A toy robot's torso needs a front and a back that give it a monkey's outline and tie its two side plates together, with one shape serving both ends: 40,000 a year. Taking the output shaft's axis as datum, each side plate offers a tenon 2 mm long and 6.1 mm wide, centred 14.5 mm up and 10.4 mm either side of the middle, cut from sheet that varies from 1.8 to 2.2 mm; the torso's underside is 13.3 mm below the shaft and the motor's tail ends 53.5 mm above it. The legs swing 18.7 mm from the middle, but at head height they stay more than 3 mm behind the plate, and the plate carries little more than handling loads.

Since one outline must serve front and back, I make it symmetrical and laser-cut it from 2 mm plywood; a curved profile costs no tooling that way.

The body is 30 mm wide, which leaves 3.5 mm of wood outside each mortise. The mortises are 2.2 mm wide, for the thickest sheet, and 6 mm long, so the 6.1 mm tenons grip while the glue sets.

The monkey comes from the top: a dome of 15 mm radius, a knob 9 mm wide and two ears 10 mm high. The knob ends 53 mm above the shaft and hides most of the motor's tail from the front. The ears measure 38 mm across, slightly more than the gap between the legs. That is possible because the legs pass behind the plate at that height. The necks of the ears are 4 mm high, so they are the plate's weakest spot.

The part in CadQuery (millimetres):

```python
"""Face plate. Front and back of the torso: a domed head with a knob and two ears."""

import cadquery as cq

PLY = 2
MORTISE_W = PLY + 0.2
BOX_T = 18.8
BOX_BOTTOM = -11
SEAT_PLAY = 0.3  # between the gearbox's lower end and the torso's floor
TORSO_IN = BOX_T / 2  # the side plates lie on the gearbox
TORSO_BOTTOM = BOX_BOTTOM - SEAT_PLAY - PLY
TENON_W, TENON_Z = 6, 14.5
FACE_W, HEAD_Z = 30, 33.5
KNOB_W, KNOB_TOP, KNOB_R = 9, 53, 2
EAR_W, EAR_H, EAR_Y, EAR_Z, EAR_NECK = 4, 10, 17, 39, 4

torso = (
    cq.Workplane("XY", origin=(0, TORSO_BOTTOM, 0))
    .box(FACE_W, HEAD_Z - TORSO_BOTTOM, PLY, centered=(True, False, False))
)
head = cq.Workplane("XY", origin=(0, HEAD_Z, 0)).circle(FACE_W / 2).extrude(PLY)
knob = (
    cq.Workplane("XY", origin=(0, HEAD_Z, 0))
    .box(KNOB_W, KNOB_TOP - HEAD_Z, PLY, centered=(True, False, False))
    .edges("|Z")
    .fillet(KNOB_R)
)
ears = (
    cq.Workplane("XY", origin=(0, EAR_Z, 0))
    .rect(2 * EAR_Y, EAR_NECK)
    .extrude(PLY)
    .pushPoints([(-EAR_Y, 0), (EAR_Y, 0)])
    .slot2D(EAR_H, EAR_W, 90)
    .extrude(PLY)
)
mortises = (
    cq.Workplane("XY", origin=(0, TENON_Z, 0))
    .rarray(2 * TORSO_IN + PLY, 1, 2, 1)
    .rect(MORTISE_W, TENON_W)
    .extrude(PLY)
)

result = torso.union(head).union(knob).union(ears).cut(mortises)
```
